On the right side of a trainer, a swinging handle and a leg meet at a hub. Cover the front of that joint; a rear half closes the back.

Datum: the hub's inner end, on its axis, measured outward. The hub is 48 mm across and 94 mm long, and its end screw stands 8.4 mm further out. Handle (32 mm tube) and leg (38 mm tube) start at 47 mm. Seen from the side they stand 140 degrees apart at the back, and both lean outward by about 13 degrees. Clamp screws sit on the back of the handle, 46 and 88 mm from the hub's axis, and must be hidden. The hub has 4 mm holes at 20 and 74 mm, facing forward midway between the tubes. The halves meet along the tubes' centrelines. A fixed cover ends at -4 mm.

Hands and sweat touch it; 20,000 a year.

The front half has to wrap about 220 degrees round the hub, because the tubes bend away from it. A plain round barrel would then lock in the mould. Below its widest line I run the walls straight out to the seam, so the part still draws forward. It is injection moulded in ABS with 2.5 mm walls.

The barrel runs from -2 to 107 mm, which clears the fixed cover and encloses the end screw. It narrows from 52 to 46 mm in radius, and then to 39 mm at the closed end. Two tapering spouts follow the tubes. The handle's is 104 mm long and so reaches past both clamp screws, whose heads are hidden by the rear half's equally long spout; the leg's is 132 mm.

Two pegs, 3.75 mm thick, enter the hub's holes, and their shoulders rest on the hub, so the cover swings with it. Two 4.2 mm screws, sunk in 10 mm wells, pull the halves together. They sit 33 mm from the hub's axis, one on either side of the leg.

The part in CadQuery (millimetres):

```python
"""Right front arm cover. Two screws, sunk in the front half, draw the halves onto the hub.

y is measured outward from the trainer's middle plane; the hub's inner end is at y = 130.
"""

from math import atan2, cos, degrees, radians, sin, tan
import cadquery as cq

WALL = 2.5
SCREW_HOLE = 4.5
PEG = 4
PEG_PLAY = 0.25
HUB_D = 48
LEVER_HUB = (130, 224)
LEG_OUT = 238
LEVER_OUT = sum(LEVER_HUB) / 2
LEG_PATH = [(0, 0, LEVER_OUT), (250, 0, LEG_OUT)]
HANDLE_PATH = [(0, 0, LEVER_OUT), (-378, -315, 293)]
ARM_COVER_ROWS, ARM_SPOUTS = [(128, 52), (230, 46), (237, 39)], [(104, 21), (132, 24)]
ARM_COVER_PEGS, ARM_COVER_SCREWS, ARM_COVER_JOINT = (150, 204), [(-33, 143), (-33, 215)], -10

HANDLE_WAY, LEG_WAY = ((cq.Vector(p[1]) - cq.Vector(p[0])).normalized() for p in (HANDLE_PATH, LEG_PATH))
HANDLE_ANGLE = degrees(atan2(HANDLE_WAY.y, HANDLE_WAY.x))
HALF_ANGLE = radians(HANDLE_ANGLE / 2)
ARM_COVER_PLANE = cq.Plane(
    origin=(0, 0, 0),
    xDir=(sin(HALF_ANGLE), -cos(HALF_ANGLE), 0),
    normal=(-cos(HALF_ANGLE), -sin(HALF_ANGLE), 0),
)
ARM_COVER_DROP = tan(radians(90 + HANDLE_ANGLE / 2))


def turned(profile):
    """A body about z from its (radius, z) points."""
    return cq.Workplane("XZ").polyline(profile).close().revolve(360, (0, 0, 0), (0, 1, 0))


def rod(d, start, end, draft=0):
    """A cylinder along z, d across at start, widening toward end by draft."""
    wide = d / 2 + abs(end - start) * tan(radians(draft))
    return turned([(0, start), (d / 2, start), (wide, end), (0, end)])


def peg(tip, shoulder, root, d=PEG - PEG_PLAY):
    """A locating peg, on a stand-off from a wall at root."""
    return rod(d + 1.4, shoulder, root + 1, draft=0.6).union(rod(d, tip, shoulder))


def cropped(body, origin, way):
    """The body without all that lies past origin, along way."""
    return body.cut(cq.Workplane(cq.Plane(origin=origin, normal=way)).rect(400, 400).extrude(400))


def arm_cover_parting(reach=400):
    """All that lies behind the seam, which follows handle and leg."""
    low = -reach * ARM_COVER_DROP
    wedge = [(-reach, -reach), (reach, -reach), (reach, low), (0, 0), (-reach, low)]
    return cq.Workplane("XZ").polyline(wedge).close().extrude(-reach)


def arm_cover_body(wall=0):
    """y outward, z toward the front half."""
    # Barrel and spouts meet the seam at an angle, for draft
    def ring(y, r):
        seam = (r + 0.5, -(r + 0.5) * ARM_COVER_DROP)
        return (
            cq.Workplane("XZ", origin=(0, y, 0))
            .moveTo(r, 0)
            .threePointArc((0, r), (-r, 0))
            .lineTo(-seam[0], seam[1])
            .threePointArc((0, -r), seam)
            .close()
            .val()
        )

    (y0, r0), (y1, r1), (y2, r2) = ARM_COVER_ROWS
    sunk, root = 3, 40
    rings = [ring(y0 - wall, r0 - wall), ring(y1 - wall / 2, r1 - wall), ring(y2 + 1 - wall, r2 - 1 - wall / 2)]
    body = cq.Workplane(obj=cq.Solid.makeLoft(rings, True))
    body = cropped(body, (0, y2 - wall, 0), (0, cos(radians(1)), sin(radians(1))))
    for way, (length, tip) in zip((HANDLE_WAY, LEG_WAY), ARM_SPOUTS):
        axis = cq.Plane(origin=(0, LEVER_OUT, -sunk), normal=ARM_COVER_PLANE.toLocalCoords(way))
        taper, grown = (root - tip) / (length - 20), sunk - wall
        profile = [(0, 20), (root + grown, 20), (tip + grown - 30 * taper, length + 30), (0, length + 30)]
        spout = turned(profile).rotate((0, 0, 0), (0, 0, 1), 90).val().moved(cq.Location(axis))
        end = axis.origin + axis.zDir * (length + wall)
        body = body.union(cropped(cq.Workplane(obj=spout), end, (axis.zDir.x, axis.zDir.y, 0.02)))
    return body


(y0, r0), (y1, r1), _ = ARM_COVER_ROWS


def inside(y):
    return r0 + (r1 - r0) * (y - y0) / (y1 - y0) - WALL


cover = arm_cover_body().cut(arm_cover_body(WALL)).cut(arm_cover_parting())
for y in ARM_COVER_PEGS:
    cover = cover.union(peg(HUB_D / 2 - 5, HUB_D / 2, inside(y)).translate((0, y, 0)))

post_limit = arm_cover_body(WALL / 2)
for x, y in ARM_COVER_SCREWS:
    post = rod(15, ARM_COVER_JOINT, r0, draft=0.6).translate((x, y, 0))
    cover = cover.union(post.intersect(post_limit))
for x, y in ARM_COVER_SCREWS:
    cover = cover.cut(rod(10, ARM_COVER_JOINT + WALL, r0, draft=0.6).translate((x, y, 0)))
    cover = cover.cut(rod(SCREW_HOLE, ARM_COVER_JOINT, 0).translate((x, y, 0)))

result = cover
```
